A wafer stage stands on one upright plate near its right edge. This wall closes the back of the stand and supports the stage further left. x runs right from the base's centre line, seen from the front; z runs up from the base's underside.
- Base, rear edge: M3 threads at x 25 and 55, z 4.5.
- Upright, rear edge, flush with the base: M3 threads at x 74, z 57, 117 and 177.
- Stage: underside at z 220, overhanging to the rear; M3 threads at x 23 and 53, 7.5 mm behind those edges.
- A sensor lead passes at x 20, z 199, in a grommet for a 5 mm hole. A cable tie needs a 5 mm hole at x 11, z 149.
- Load: stage and fittings, under 10 N.
- Clean room with solvent vapour; wiped down.
- 300 a year.

The wall has to join three pieces in two planes, so one sheet with one bend does it. Stainless steel 304, 2 mm thick, stands solvent and wiping without a coating. It is laser-cut, bent, tumbled to break the edges, and polished.

The top flange turns rearward, because the stage's threads lie behind the wall. It reaches 12 mm, and its screws go up from below. The inside bend radius is 2 mm. The flange's two holes begin only 1.8 mm from the bend, which would pull them out of round, so they are not laser-cut but drilled from above, after bending and before tumbling. All screw holes are 3.4 mm, which leaves room for the bend's tolerance.

The foot ends at z 1, so the wall never touches the surface under the base. The sheet is 95.5 mm wide at the foot and 65 mm at the top. Four 31 mm windows take out 4 x 755 x 2 mm³, about 48 g. One flange corner is clipped.

The model, in CadQuery:

```python
"""Rear wall."""

import cadquery as cq

STAND_RIGHT, STAND_TOP = 78, 220
SIDE_T = 8
SIDE_X = STAND_RIGHT - SIDE_T / 2
WALL_T, WALL_BEND = 2, 2
WALL_LOW, WALL_KNEE, WALL_TOP_LEFT = 1, (-17.5, 35), 13
WALL_FLANGE, WALL_CLIP = 12, (11, 7)                # the flange's reach, and its clipped corner
WALL_WINDOW_D, WALL_WINDOWS = 31, [(38, 50 + 46 * i) for i in range(4)]
WALL_TIE_D, WALL_TIES = 5, [(20, 199), (11, 149)]
WALL_EDGE_Z = (57, 117, 177)
WALL_FOOT_X, WALL_FOOT_Z = (25, 55), 4.5            # screws into the base's edge
FLANGE_X, FLANGE_Y = (23, 53), 7.5
SCREW_D = 3.4

WALL_BEND_Z, WALL_BEND_Y = STAND_TOP - WALL_T - WALL_BEND, WALL_T + WALL_BEND
WALL_OUTLINE = [(WALL_KNEE[0], WALL_LOW), (STAND_RIGHT, WALL_LOW), (STAND_RIGHT, WALL_BEND_Z), (WALL_TOP_LEFT, WALL_BEND_Z), WALL_KNEE]
FLANGE_OUTLINE = [(WALL_TOP_LEFT, WALL_BEND_Y), (STAND_RIGHT, WALL_BEND_Y), (STAND_RIGHT, WALL_FLANGE - WALL_CLIP[1]),
                  (STAND_RIGHT - WALL_CLIP[0], WALL_FLANGE), (WALL_TOP_LEFT, WALL_FLANGE)]
WALL_SCREWS = [(SIDE_X, z) for z in WALL_EDGE_Z]
WALL_FOOT_SCREWS = [(x, WALL_FOOT_Z) for x in WALL_FOOT_X]
FLANGE_SCREWS = [(x, FLANGE_Y) for x in FLANGE_X]

wall = (
    cq.Workplane("XZ")
    .polyline(WALL_OUTLINE).close()
    .pushPoints(WALL_WINDOWS).circle(WALL_WINDOW_D / 2)
    .pushPoints(WALL_TIES).circle(WALL_TIE_D / 2)
    .pushPoints(WALL_SCREWS + WALL_FOOT_SCREWS).circle(SCREW_D / 2)
    .extrude(-WALL_T)
)

bend = (
    cq.Workplane("XY", origin=(0, 0, WALL_BEND_Z))
    .moveTo(WALL_TOP_LEFT, 0)
    .rect(STAND_RIGHT - WALL_TOP_LEFT, WALL_T, centered=False)
    .revolve(90, (1, WALL_BEND_Y), (0, WALL_BEND_Y))
)

flange = (
    cq.Workplane("XY", origin=(0, 0, STAND_TOP - WALL_T))
    .polyline(FLANGE_OUTLINE).close()
    .pushPoints(FLANGE_SCREWS).circle(SCREW_D / 2)
    .extrude(WALL_T)
)

result = wall.union(bend).union(flange)
```
